Central housing of a sealed servo, 40 x 20 mm outside; 5,000 a year. Datum: middle of the lower seam, z up, lead at +x. Upper seam: z 18.5.

- Cover and base: round-ended mouths 18 wide, centres x ±9.75; 0.6 mm O-rings; M2 screws on 35 x 15. Cover bushes align within hundredths; pins enter them up to 2.45.
- Motor: x -9.35, 16 across, face z 15.9, M1.6 screws at y ±5.5; nose 5.2 across, 0.8 high; pinion 3.54 across, to z 19.6.
- Sensor: x 9.75, face z 15.9, 12 across, screws y ±6.4, nose 5.35 across, 1.3 high, 3 mm shaft upwards.
- Output bearing: x 9.75, bore 6, underside z 19.85, 640 N. The output gear turns round it, 15 across from z 19.85 and 17.54 across from z 21.55.
- Gear 1: x -1.25, 13.74 across, z 18.45 to 19.45; its pin's 3 mm seat starts at z 18.1.
- Gear 2: x -10.25, 14.94 across, from z 19.75, hollow 7.6 wide and 2.9 deep; 3 mm bush from z 22.3.
- Lead grommet: port 5.8 x 2.9, z 1.9.
- 5 W of heat to shed.

Everything in the servo is located from this piece, so I mill it from 6061-T6 block. The top is cut in one clamping, which keeps post, boss and pin seat true to the upper spigot. That spigot is 17.97 wide, for 0.03 of play in the cover, and 2.8 high, so it guides the cover before the pins enter.

A deck 3.65 thick divides gears from motor. A 14 mm well lets gear 1 sink into it. A 7 mm boss stands inside gear 2's hollow with at least 0.3 to spare, and bridges the motor pinion's pocket with 2.4 of metal. The bearing post is 5.99 across and bored 3.2 for the sensor's shaft.

From below come a 16.04 cradle, which takes the motor's heat, and an open bay for sensor and wires. The lower spigot keeps 0.5 mm between cradle and seal groove. Six grooves, 0.3 deep, add about a fifth to the side's area.

The model, in CadQuery:

```python
"""Middle case."""

import cadquery as cq

LEAD_IN = 0.3  # chamfer at mouths and seats
EDGE_BREAK = 0.1
PUSH_FIT = 0.005  # play of a ground round that goes in by hand
CASE_SCREW_CLEARANCE = 2.2
DECK_SCREW_D, DECK_SCREW_CLEARANCE = 1.6, 1.8
CASE_L, CASE_W, CASE_R = 40, 20, 2.5
MIDDLE_H = 18.5
CORNERS = [(sx * (CASE_L / 2 - CASE_R), sy * (CASE_W / 2 - CASE_R)) for sx in (-1, 1) for sy in (-1, 1)]
MOUTH_SPAN, MOUTH_W = 19.5, 18  # the round-ended mouth of cover and base
UPPER_SPIGOT_W, UPPER_SPIGOT_H = MOUTH_W - 0.03, 2.8  # takes the cover before the pins reach their bushes
LOWER_SPIGOT_W, LOWER_SPIGOT_H = MOUTH_W - 0.1, 1.5
SEAM_BREAK = 0.1  # on the edges of the middle case
GLAND_ROOT_W, GLAND_W, GLAND_GAP = 17.04, 0.8, 0.2  # seal groove round each spigot, 20 % squeeze
MODULE_1, MOTOR_PINION_TEETH, WHEEL_1_TEETH = 0.3, 9, 45
MODULE_2, PINION_2_TEETH, WHEEL_3_TEETH = 0.4, 9, 36
MODULE_3, PINION_3_TEETH, OUTPUT_WHEEL_TEETH = 0.5, 10, 34
OUTPUT_X = 9.75
CENTRE_X = OUTPUT_X - MODULE_3 * (PINION_3_TEETH + OUTPUT_WHEEL_TEETH) / 2
GEAR_2_X = CENTRE_X - MODULE_2 * (PINION_2_TEETH + WHEEL_3_TEETH) / 2
MOTOR_X = CENTRE_X - MODULE_1 * (MOTOR_PINION_TEETH + WHEEL_1_TEETH) / 2
BEARING_BORE, BEARING_SHOULDER = 6, 7.4  # 618/6, static rating 440 N; the worse one takes 365 N at the working torque, 640 N in a stall
POST_D = BEARING_BORE - 2 * PUSH_FIT
BUSH_SEAT_D = 3
MOTOR_D = 16
MOTOR_SCREW_Y = 5.5
POT_SCREW_Y = 6.4
GROOVES, GROOVE_PITCH, GROOVE_W = 6, 2.6, 1
GROOVE_DEPTH = 0.3
DECK_H, DECK_UNDER = 1.05, 2.6  # the deck's faces, above and below the upper seam
TRAY_W = 15.3  # the deck lies sunk in the upper spigot
CRADLE_D = MOTOR_D + 0.04
CRADLE_WALL, CRADLE_GAP = 1, 5.4
BAY_W, BAY_R = 16.1, 2.7  # room for sensor and wires
WELL_D, WELL_DEPTH = 14, 0.4  # room for wheel 1
BOSS_D, BOSS_H = 7, 3.8  # bridges the motor pinion; heights from the upper seam
POST_H, POST_SHOULDER_H, POST_BORE = 4.7, 1.35, 3.2  # the post for the lower bearing
NOSE_HOLE_D, PINION_ROOM_H, POT_SEAT_H = 5.4, 4, 1.5
HEAD_BORE_D, HEAD_BORE_DEPTH = 3.4, 1.65  # for the motor screws
LEAD_H = 1.9  # the lead's middle, above the lower seam
PORT_W, PORT_H = 5.8, 2.9


def case_block(z, height, inset=0):
    return (
        cq.Workplane(origin=(0, 0, z))
        .rect(CASE_L - 2 * inset, CASE_W - 2 * inset)
        .extrude(height)
        .edges("|Z")
        .fillet(CASE_R - inset)
    )


def oval(z, width, height):
    """The round-ended block that mouths, spigots and seals share."""
    return cq.Workplane(origin=(0, 0, z)).slot2D(MOUTH_SPAN + width, width).extrude(height)


def cylinder(x, z, diameter, height):
    return cq.Workplane(origin=(x, 0, z)).circle(diameter / 2).extrude(height)


def tray(z, height):
    length = OUTPUT_X - GEAR_2_X
    return (
        cq.Workplane(origin=((GEAR_2_X + OUTPUT_X) / 2, 0, z))
        .slot2D(length + TRAY_W, TRAY_W)
        .extrude(height)
    )


def bay(z, height):
    gap = (
        cq.Workplane(origin=((MOTOR_X + OUTPUT_X) / 2, 0, z))
        .rect(OUTPUT_X - MOTOR_X, CRADLE_GAP)
        .extrude(height)
    )
    return (
        oval(z, BAY_W, height)
        .cut(cylinder(MOTOR_X, z, CRADLE_D + 2 * CRADLE_WALL, height))
        .edges("|Z")
        .edges("<X")
        .fillet(BAY_R)
        .union(gap)
    )


deck_top, deck_under, well_floor = MIDDLE_H + DECK_H, MIDDLE_H - DECK_UNDER, MIDDLE_H - WELL_DEPTH
middle = case_block(0, MIDDLE_H).faces("<Z or >Z").edges().chamfer(SEAM_BREAK)

# Cooling grooves
for k in range(GROOVES):
    z = MIDDLE_H / 2 + (k - (GROOVES - 1) / 2) * GROOVE_PITCH - GROOVE_W / 2
    middle = middle.cut(case_block(z, GROOVE_W, -1).cut(case_block(z, GROOVE_W, GROOVE_DEPTH)))

# A spigot with a seal groove at each seam
upper_spigot = oval(MIDDLE_H, UPPER_SPIGOT_W, UPPER_SPIGOT_H).faces(">Z").edges().chamfer(LEAD_IN)
middle = middle.union(oval(-LOWER_SPIGOT_H, LOWER_SPIGOT_W, LOWER_SPIGOT_H)).union(upper_spigot)
for z in (-GLAND_GAP - GLAND_W, MIDDLE_H + GLAND_GAP):
    middle = middle.cut(oval(z, MOUTH_W, GLAND_W).cut(oval(z, GLAND_ROOT_W, GLAND_W)))

# Gear deck: boss for gear 2, post for the lower bearing, well for wheel 1
post = cylinder(OUTPUT_X, MIDDLE_H, POST_D, POST_H).faces(">Z").edges().chamfer(LEAD_IN)
middle = (
    middle.cut(tray(deck_top, UPPER_SPIGOT_H))
    .union(cylinder(GEAR_2_X, MIDDLE_H, BOSS_D, BOSS_H))
    .union(cylinder(OUTPUT_X, MIDDLE_H, BEARING_SHOULDER, POST_SHOULDER_H))
    .union(post)
    .cut(cylinder(CENTRE_X, well_floor, WELL_D, POST_H))
)

# Motor cradle and sensor bay
middle = (
    middle.cut(cylinder(MOTOR_X, -LOWER_SPIGOT_H, CRADLE_D, deck_under + LOWER_SPIGOT_H))
    .cut(cylinder(MOTOR_X, deck_under, NOSE_HOLE_D, PINION_ROOM_H))
    .faces("<Z")
    .edges(cq.selectors.RadiusNthSelector(0))
    .chamfer(LEAD_IN)
    .cut(bay(-LOWER_SPIGOT_H, deck_under + LOWER_SPIGOT_H))
    .cut(cylinder(OUTPUT_X, deck_under, NOSE_HOLE_D, POT_SEAT_H))
    .cut(cylinder(OUTPUT_X, deck_under, POST_BORE, POST_H + DECK_UNDER))
)

# Bush seats and screw holes
for x, mouth in ((CENTRE_X, well_floor), (GEAR_2_X, MIDDLE_H + BOSS_H)):
    middle = (
        middle.copyWorkplane(cq.Workplane(origin=(0, 0, mouth)))
        .pushPoints([(x, 0)])
        .cskHole(BUSH_SEAT_D, BUSH_SEAT_D + 2 * EDGE_BREAK, 90, mouth - deck_under)
    )
middle = (
    middle.copyWorkplane(cq.Workplane(origin=(0, 0, deck_top)))
    .pushPoints([(MOTOR_X, -MOTOR_SCREW_Y), (MOTOR_X, MOTOR_SCREW_Y)])
    .cboreHole(DECK_SCREW_CLEARANCE, HEAD_BORE_D, HEAD_BORE_DEPTH, deck_top - deck_under)
)
middle = (
    middle.copyWorkplane(cq.Workplane(origin=(0, 0, deck_top)))
    .pushPoints([(OUTPUT_X, -POT_SCREW_Y), (OUTPUT_X, POT_SCREW_Y)])
    .hole(DECK_SCREW_D, deck_top - deck_under)
)
middle = (
    middle.copyWorkplane(cq.Workplane(origin=(0, 0, MIDDLE_H)))
    .pushPoints(CORNERS)
    .hole(CASE_SCREW_CLEARANCE)
)

# Port for the grommet
port = cq.Workplane("YZ", origin=(OUTPUT_X, 0, LEAD_H)).slot2D(PORT_W, PORT_H).extrude(CASE_L / 2)

result = middle.cut(port)
```
